A 9 m gantry bridge is bolted at each end to a portal's cross member, a 200 mm square tube with a 5 mm wall. Design what goes between. The bridge ends in a flange 480 wide, 200 high and 20 thick. It has eight 20 mm holes for M16, at 40 and 120 either side of its middle and 50 above and below. At one end a packer of the same outline and holes, 10 mm thick as drawn and picked from 2 to 20 mm on site, fills the gap before the flange. A ledge carries the weight. An overrun leaves a bending moment of about 6 kN m on the joint. The tube's inside cannot be reached. Eight are needed a year.

M16 in a 5 mm wall would have two and a half turns of thread, and nuts are ruled out. So the joint needs its own thickness: a 20 mm S235 plate, welded to the tube's face and tapped through. An M16 x 40 bolt with its washer and the 20 mm flange still leaves 17 mm of thread, eight turns. At the packed end the bolt must grow with the packer: behind 10 mm an M16 x 40 would hold by only 7 mm, so it takes an M16 x 50, which leaves 17 mm again.

If the flange tips about its lower edge, the upper four bolts act 150 mm away and carry 6 kN m / 0.15 m / 4 = 10 kN each, which is light for M16.

The outline repeats the flange, 480 x 200 with 12 mm corners, so the whole face bears. Plasma cutting suits this thickness and the plain outline. The eight threads follow the flange's pattern exactly, and its 20 mm holes take up the error of the weldments.

The part in OpenSCAD (millimetres):

```openscad
// Portal pad.

$fn = 96;

function grid(xs, ys) = [for (x = xs, y = ys) [x, y]];

function row(middle, pitch, count) =
    [for (k = [0 : count - 1]) middle + (k - (count - 1) / 2) * pitch];

BRIDGE_W = 480;
TUBE_H = 200;
TUBE_R = 12;
HEAVY_T = 20;
END_HOLES = grid(row(0, 80, 4), row(0, 100, 2));

hole = 16;

module rounded_rectangle(w, h, r) {
    offset(r = r)
        square([w - 2 * r, h - 2 * r], center = true);
}

module pierce(points, d) {
    difference() {
        children();
        for (p = points)
            translate(p) circle(d = d);
    }
}

module plate(w, h, t) {
    linear_extrude(height = t)
        pierce(END_HOLES, hole)
            rounded_rectangle(w, h, TUBE_R);
}

plate(BRIDGE_W, TUBE_H, HEAVY_T);
```
